Each of a balance's two motor-driven feet is turned by this gear, so 8,000 are needed a year. It sits on the foot's spindle and climbs and sinks with it, 1 mm a turn. Heights are from its underside in the middle position.

The spindle's seat is 5.94 mm across, with a flat 2.25 mm from the axis on the +x side; a clip closes it at 8.2 mm. The driving pinion has 14 teeth of module 0.8, stands 15.3 mm away and reaches from 1.5 to 7.5 mm. The foot travels 2.5 mm up and 3.5 mm down. A fixed boss, 13 mm across, lies below with its top at −4 mm. Beside it a 3 mm pin, equally high, stands at 8 mm radius, 162° anticlockwise from +y seen from above. The gear must stop against this pin after 3.5 turns down, before it reaches the boss.

Torque is at most 58 N mm. Greased thread nearby, room temperature.

Acetal runs quietly without oil and moulds accurately, which suits 8,000 small gears a year.

The centre distance asks for 24 teeth: (24 + 14) × 0.8 / 2 = 15.2 mm, plus 0.1 mm so that the teeth never bind. The face is 8 mm wide. At the lowest position 3 mm of it still meets the pinion, at the highest 5 mm. The tooth force is 58 / 9.6 = 6 N, or about 8 MPa at the root over those 3 mm.

A ring-shaped hollow from above leaves a 2.5 mm web between hub and rim, so that no thick section sinks and pulls the teeth out of round. The bore has a flat to match the spindle, with 0.1 mm of play there.

A dog under the rim, 2 mm wide and 1.25 mm deep, makes the stop. One turn before the end it passes above the pin with at least 0.15 mm to spare. At the end it overlaps it by 0.75 mm, with 0.5 mm left between gear and boss.

The part in build123d (millimetres):

```python
"""Level gear."""

import math
from build123d import *

MODULE = 0.8
GEAR_TEETH = 24
GEAR_W = 8
GEAR_BORE = 6
GEAR_FLAT = 2.3
DOG_R = 8
DOG_W = 2
DOG_H = 1.25
DOWN = (Align.CENTER, Align.CENTER, Align.MAX)


def teeth(count):
    """Involute outline, 20 degrees, a tooth on +x; the pair has 0.23 of backlash."""
    pitch = MODULE * count / 2
    base, tip, root = pitch * math.cos(math.radians(20)), pitch + MODULE, pitch - 1.25 * MODULE
    involute = lambda r: math.tan(math.acos(base / r)) - math.acos(base / r)
    half = lambda r: (math.pi * MODULE / 2 - 0.08) / (2 * pitch) + involute(pitch) - involute(max(r, base))
    polar = lambda r, a: (r * math.cos(a), r * math.sin(a))
    edges, step = [], 2 * math.pi / count
    for a in (k * step for k in range(count)):
        for side in (-1, 1):
            flank = [polar(r, a + side * half(r)) for r in (root, base, pitch, tip)]
            edges += [Edge.make_line(*flank[:2]), Edge.make_three_point_arc(*flank[1:])]
        edges += [Edge.make_line(polar(tip, a - half(tip)), polar(tip, a + half(tip))), Edge.make_line(polar(root, a + half(root)), polar(root, a + step - half(root)))]
    return Face(Wire(edges))


with BuildPart() as gear:
    with BuildSketch():
        add(teeth(GEAR_TEETH))
        with BuildSketch(mode=Mode.SUBTRACT):
            Circle(GEAR_BORE / 2 + 0.05)
            with Locations((GEAR_FLAT + 0.05, 0)):
                Rectangle(5, 10, align=(Align.MIN, Align.CENTER), mode=Mode.SUBTRACT)
    extrude(amount=GEAR_W)
    with BuildSketch(Plane.XY.offset(GEAR_W)):
        Circle(7)
        Circle(4.9, mode=Mode.SUBTRACT)
    extrude(amount=2.5 - GEAR_W, taper=1, mode=Mode.SUBTRACT)
    with Locations((0, DOG_R - 0.3)):
        Box(DOG_W, 1.6, DOG_H, align=DOWN)

result = gear.part
```
